- Stops a motor's front ball bearing from moving rearwards out of its seat when the machine pushes on the shaft with 800 N.
- Bearing: 90 outside. The flat of its outer ring runs from 82.5 to 88 across. Its rear face is the datum; the seal, inside the flat, lies 0.5 in front of it.
- Threads: six M4 on a 122 circle, in bosses that end 0.15 in front of the datum.
- A shaft collar of 50 turns in the middle; seals and inner ring must stay untouched.
- Room: 9 behind the datum, screw heads included, and 165 across.
- Inside a sealed motor; made 3,000 times a year.

A flat ring does the job, so it is cut by laser from 3 mm mild steel, tumbled and zinc-plated. At 3,000 a year it needs no die.

The opening is 80 mm across. It covers the whole flat of the outer ring and stays 15 mm clear of the turning collar all round. Its edge reaches (82.5 - 80) / 2 = 1.25 mm over the seal, but passes 0.5 mm behind it. The outside is 132 mm, which leaves 2.75 mm of metal beyond the 4.5 mm screw holes.

The bearing stands 0.15 mm proud of the bosses. The screws therefore draw the plate onto the outer ring before it can reach the bosses, and the ring is nipped rather than left with play. Each of the six screws carries 800 / 6 = 133 N of the thrust, little for an M4. With button heads 2.2 mm high the whole takes 5.2 of the 9 mm available.

The part in CadQuery (millimetres):

```python
"""Bearing keeper. Holds the front bearing against the shaft's rearward load"""

import cadquery as cq

RELIEF_D = 80
KEEPER_D = 132
KEEPER_T = 3
KEEPER_PCD = 122
KEEPER_COUNT = 6

CLEARANCE = {3: 3.4, 4: 4.5, 5: 5.5, 6: 6.6}

keeper = (
    cq.Workplane("XY")
    .circle(KEEPER_D / 2)
    .circle(RELIEF_D / 2)
    .extrude(KEEPER_T)
    .cut(
        cq.Workplane("XY")
        .polarArray(KEEPER_PCD / 2, 30, 360, KEEPER_COUNT)
        .circle(CLEARANCE[4] / 2)
        .extrude(KEEPER_T)
    )
)

result = keeper
```
